Battery cartridges of 24.8 kg are pushed by hand along a steel shelf until they plug in at the rear, and this guide keeps two neighbours apart and in line with sockets that float 2 mm to either side. The cartridges are 107 mm wide and 582 mm long and stand at 111 mm pitch, with flanks that are flat from 4 mm above the shelf upward. Measured from its front edge, the shelf is 589 mm deep and 2 mm thick, and has for each guide three slots of 24.5 × 2.2 mm, centred at 44, 274 and 534 mm midway between the cartridges; a cartridge may arrive askew and meet the guide's front end with its corner, and with twelve guides in a cabinet, 9,600 are needed a year.

Between two cartridges there are 111 − 107 = 4 mm. A strip 2 mm thick leaves 1 mm on each side, enough to slide freely and well within the sockets' 2 mm of float. It stands 8 mm high, so about 4 mm of it bear on the flat flanks, above the cartridges' rounded lower edges.

A blunt 2 mm end would stop a corner that arrives askew. The front end is therefore ground from both sides, at 10° each, to a wedge with a 0.3 mm tip, which turns the corner aside. It begins 10 mm behind the shelf's edge, so a cartridge can be set down before it has to find its lane. The strip is 540 mm long and runs nearly the whole depth.

Three tabs, 24 mm long and as deep as the shelf is thick, place it for welding. At 9,600 a year a blanking die pays. Galvanised DX51D needs no paint, which sliding cartridges would scrape off.

CAD program (OpenSCAD, mm):

```openscad
// Cartridge guide. Its nose is ground to a wedge, which turns a cartridge's corner aside.
// Origin: level with the shelf's top face, 26 mm in front of the shelf's front edge, in the middle of the strip's thickness.
// x runs to the rear, y up.

$fn = 96;
eps = 0.01;

SHEET_T = 2;
GUIDE_ENDS = [36, 576];  // strips between the cartridges
GUIDE_H = 8;
GUIDE_NOSE = 10;
GUIDE_TIP = 0.3;
GUIDE_Y = [70, 300, 560];  // their tabs in the shelf
GUIDE_TAB = 24;

nose = GUIDE_ENDS[0];
bevel = (SHEET_T - GUIDE_TIP) / 2 / tan(GUIDE_NOSE);

module guide_strip() {
    linear_extrude(SHEET_T, center = true) {
        translate([nose, 0])
            square([GUIDE_ENDS[1] - nose, GUIDE_H]);
        for (y = GUIDE_Y)
            translate([y - GUIDE_TAB / 2, -SHEET_T])
                square([GUIDE_TAB, SHEET_T + eps]);
    }
}

// Ground away above the wedge; the slope runs on past the sheet by eps.
module nose_cut() {
    rise = eps * tan(GUIDE_NOSE);
    polygon([
        [nose - eps, GUIDE_TIP / 2 - rise],
        [nose + bevel + eps, SHEET_T / 2 + rise],
        [nose - eps, SHEET_T / 2 + rise]
    ]);
}

difference() {
    guide_strip();
    translate([0, GUIDE_H + eps, 0])
        rotate([90, 0, 0])
            linear_extrude(GUIDE_H + 2 * eps) {
                nose_cut();
                mirror([0, 1]) nose_cut();
            }
}
```
